Each corner of a demolition machine has a sliding support leg, locked by a hand-fitted bar. This piece holds the bar's rear end; the blade in front holds the other. Dimensions run from the middle of the stabiliser beam outward, and up from its height datum. It joins the beam's end face, 228 mm out, which spans heights -70 to +30. The bar's tail, 16 mm in diameter, passes through at 278 out and -56 high, and the bar's shoulder rests on the front face. A 4.5 mm linch pin crosses the tail 15 mm behind the shoulder. A second bore, for a 20 mm pin, must line up with the blade's at 262 out, height 0. The leg covers part of it in every position, so a pin goes through to the blade only with the leg taken out. The leg slides past as little as 0.5 mm in front. Nothing may stand out more than 300 mm. The bar pushes sideways with up to 2 kN, in mud and rubble. Yearly need: 600.

The job is a bracket with two holes, loaded in its own plane, so a flat plate laser-cut from S355 and welded by its inner edge is enough.

The linch pin limits the thickness: its near side lies 12.75 mm behind the shoulder. A 10 mm plate leaves 2.75 mm, so the pin goes in even with dirt on the plate. The pressure in the tail's hole is 2,000 / (16 x 10) = 12.5 MPa.

Both holes have 0.5 mm of play, 16.5 and 20.5 mm, since they are laser-cut, painted and used by hand with gloves on.

The root takes the full 100 mm height of the beam's end, for a long weld. This runs along the rear face only: the leg passes as close as 0.5 mm to the front face, and a bead there would block it. The outer edge slopes from about 299 mm at the bottom to 287 at the top, which leaves nearly 10 mm of steel outside the tail's hole. The outer corners are rounded, the upper one to 18 mm.

The model, in OpenSCAD:

```openscad
// Clevis plate, lying flat: x runs outward from the beam's middle, y is the height, and z goes through the thickness.

$fn = 96;

BLADE_Y = 298;
BOX_TOP = 30;
BOX_LOW = -70;
BOX_Y = 222;
CLEVIS_T = 10;
CLEVIS_HOLE = [262, 0];
CLEVIS_BAR = [278, -56];
CLEVIS_D = 20;
CLEVIS_PLAY = 0.5;
CLEVIS_TAIL_D = 16;
ARM_T = 6;

function unit(v) = v / norm(v);

// The arc of a radius that rounds corner p, coming from a and going on to b, counterclockwise.
function rounded(a, p, b, radius) =
    let (
        before = unit(p - a),
        after = unit(b - p),
        centre = p + radius * (after - before) / cross(before, after),
        start = atan2(before.y, before.x) - 90,
        turn = acos(before * after),
        steps = ceil($fn * turn / 360)
    )
    [for (i = [0:steps]) let (t = start + turn * i / steps) centre + radius * [cos(t), sin(t)]];

module outline() {
    root = BOX_Y + ARM_T;
    top_root = [root, BOX_TOP];
    low_root = [root, BOX_LOW];
    low_tip = [BLADE_Y + 1, BOX_LOW - 16];
    top_tip = [BLADE_Y - 11, BOX_TOP];

    polygon(concat(
        [top_root, low_root],
        rounded(low_root, low_tip, top_tip, 5),
        rounded(low_tip, top_tip, top_root, 18)
    ));
}

module clevis_plate() {
    linear_extrude(CLEVIS_T)
        difference() {
            outline();
            translate(CLEVIS_HOLE) circle(d = CLEVIS_D + CLEVIS_PLAY);
            translate(CLEVIS_BAR) circle(d = CLEVIS_TAIL_D + CLEVIS_PLAY);
        }
}

clevis_plate();
```
